Two small solenoids side by side feed a wire clamp forward. Their plungers must move as one, and this part ties them together at the back.

1. The plungers are 3.5 mm in diameter and parallel, 14 mm apart. Their rear ends are level and have M2 threads on the axis, 5.5 mm deep.
2. Stroke is 0.5 mm in 10 ms. The part rides along, so it should be light.
3. Each solenoid pushes with 3 N. If one fails, the other must not bend the part noticeably.
4. It sits on a bond head in a clean room, above open work, and must not shed particles.
5. One per machine, 60 a year.

The link is a flat bar across both plungers: 22 x 7 x 3 mm with 3 mm corners, and two 2.4 mm holes 14 mm apart. The holes are 0.4 mm larger than the M2 screws, so small errors in the solenoids' spacing do not make the plungers bind.

If one solenoid fails, at worst 3 N acts at 14 mm, or 42 Nmm. Across a hole the section is 4.6 x 3 mm, which gives 42 / 6.9 = 6 MPa. Steel would be no use here; in aluminium 6061 the bar weighs a little over 1 g.

The width of 7 mm leaves metal all round a 3.8 mm screw head, and each hole is 4 mm from its end. The bar is milled, tumbled to take off burrs, and nickel-plated, so that no loose aluminium dust falls on the work.

CAD program (CadQuery, mm):

```python
"""Yoke. x runs back along the plungers, whose rear ends lie at x = 55; their axes are at y = 8 and 22, z = -14.5."""

import cadquery as cq

CLEARANCE = {1.6: 1.8, 2: 2.4, 2.5: 2.9, 3: 3.4, 4: 4.5, 5: 5.5, 6: 6.6, 8: 9}

SOLENOID_X = -14.5
SOLENOID_T = (8, 22)
YOKE_S = (55, 58)


def make_yoke():
    return (
        cq.Workplane("YZ", origin=(YOKE_S[0], 0, 0))
        .center(sum(SOLENOID_T) / 2, SOLENOID_X)
        .rect(22, 7)
        .extrude(YOKE_S[1] - YOKE_S[0])
        .edges("|X")
        .fillet(3)
        .faces(">X")
        .workplane(origin=(0, 0, 0))
        .pushPoints([(y, SOLENOID_X) for y in SOLENOID_T])
        .hole(CLEARANCE[2])
    )


result = make_yoke()
```
